This is the magnet body of a power-off brake. Depths run from its pole face; all angles share one zero.

- Armature: 70 mm across, 24 bore, 0.2 mm off the face. Springs push it away with 254 N, 268 when pulled in; the magnet must beat that.
- Coil: potted ring, 53.6 × 32.4 × 9 mm, 14 W; lead outward at 15°.
- Six springs, 5.5 mm across and 10 long when fitted, at radius 31, every 60° from 0°.
- Six tubular spacers, 6 mm across, at radius 31, every 60° from 30°. They reach 1.5 deep and take the armature's torque, 2 N m.
- M3 screws pass right through at 90°, 210° and 330°. At 30°, 150° and 270°, M3 screws enter from the front and M3 studs from behind.
- A 15.5 mm hub turns inside.
- A 70.1 mm register, 3 mm long, centres the rear, 13 mm deep.
- 100 a year.

The body is the magnet's iron, so it is soft S235, turned, milled and nickel plated. It is 70 mm across, to match armature and register, and its 18 mm bore clears the hub.

The coil's groove, 32 to 54 mm across and 9.5 mm deep, leaves a back 3.5 mm thick. At the inner pole that back offers 2π × 16 × 3.5 = 352 mm² to the flux. The inner pole faces the armature over the same area, π × (16² − 12²), so neither chokes the other. The pull itself remains to be measured.

Springs and spacers share the outer pole, which has iron to spare. The spring pockets are 5.8 mm wide and 9.8 mm deep, with 1.1 mm of wall on either side. Seats 6.1 mm across and 1.5 mm deep hold the spacers against the torque. A 6 mm notch at 15° lets the lead out between a spring and a spacer. Three holes clear the long screws, and three are threaded.

CAD program (CadQuery, mm):

```python
"""Brake body. Its axis is z; the pole face lies at z = 107.3, and depths run from there towards +z."""

import math
import cadquery as cq

CLEAR = {2: 2.4, 2.5: 2.9, 3: 3.4, 4: 4.5, 6: 6.6}
EDGE = 0.3


def polar(r, *angles, at=(0, 0)):
    return [(at[0] + r * math.cos(math.radians(a)), at[1] + r * math.sin(math.radians(a))) for a in angles]


def spaced(count, first=0):
    return [first + k * 360 / count for k in range(count)]


BODY_END = 97.5
BRAKE_D = 70
BRAKE_R = 31
REACTION_T = 1.8
ARMATURE_T = 3.8
AIR_GAP = 0.2  # set by grinding the spacers to the lined disc
DISC_T = 2
LINING_T = 1
DISC_AT = BODY_END + REACTION_T + LINING_T
ARMATURE_AT = DISC_AT + DISC_T + LINING_T
MAGNET_AT = ARMATURE_AT + ARMATURE_T + AIR_GAP
MAGNET_L, MAGNET_ID, COIL, COIL_DEPTH, NOTCH_W, NOTCH_ANGLE = 13, 18, (32, 54), 9.5, 6, 15
SPACER_SEAT_D = 6.1
SPACER_SEAT = 1.5
BRAKE_ANGLES = spaced(3, 90)
BRAKE_SCREWS, BRAKE_SPRINGS, POSTS = polar(BRAKE_R, *BRAKE_ANGLES), polar(BRAKE_R, *spaced(6)), polar(BRAKE_R, *spaced(3, 30))
SPACERS = BRAKE_SCREWS + POSTS
BRAKE_SPRING = dict(wire=0.9, outer=5.5, active_coils=6, free_length=13.7, fitted_length=10)  # 254 N in all; the hot coil should pull 320 N, which is still to be measured
SPRING_POCKET_D, SPRING_POCKET = 5.8, BRAKE_SPRING["fitted_length"] - AIR_GAP


def level(z):
    return cq.Workplane("XY", origin=(0, 0, z))


def pins(spots, d, depth):
    """Cutters for flat-bottomed holes, from the pole face towards +z."""
    return level(MAGNET_AT).pushPoints(spots).circle(d / 2).extrude(depth)


coil = level(MAGNET_AT).circle(COIL[1] / 2).circle(COIL[0] / 2).extrude(COIL_DEPTH)
notch = (
    level(MAGNET_AT)
    .transformed(rotate=(0, 0, NOTCH_ANGLE))
    .center(BRAKE_R, 0)
    .rect(BRAKE_D - COIL[1] + 2, NOTCH_W)
    .extrude(COIL_DEPTH)
)

body = (
    level(MAGNET_AT)
    .circle(BRAKE_D / 2)
    .extrude(MAGNET_L)
    .edges("%CIRCLE")
    .chamfer(EDGE)
    .cut(pins([(0, 0)], MAGNET_ID, MAGNET_L))
    .cut(coil)
    .cut(notch)
    .cut(pins(BRAKE_SPRINGS, SPRING_POCKET_D, SPRING_POCKET))
    .cut(pins(BRAKE_SCREWS, CLEAR[3], MAGNET_L))
    .cut(pins(POSTS, 3, MAGNET_L))
    .cut(pins(SPACERS, SPACER_SEAT_D, SPACER_SEAT))
)

result = body
```
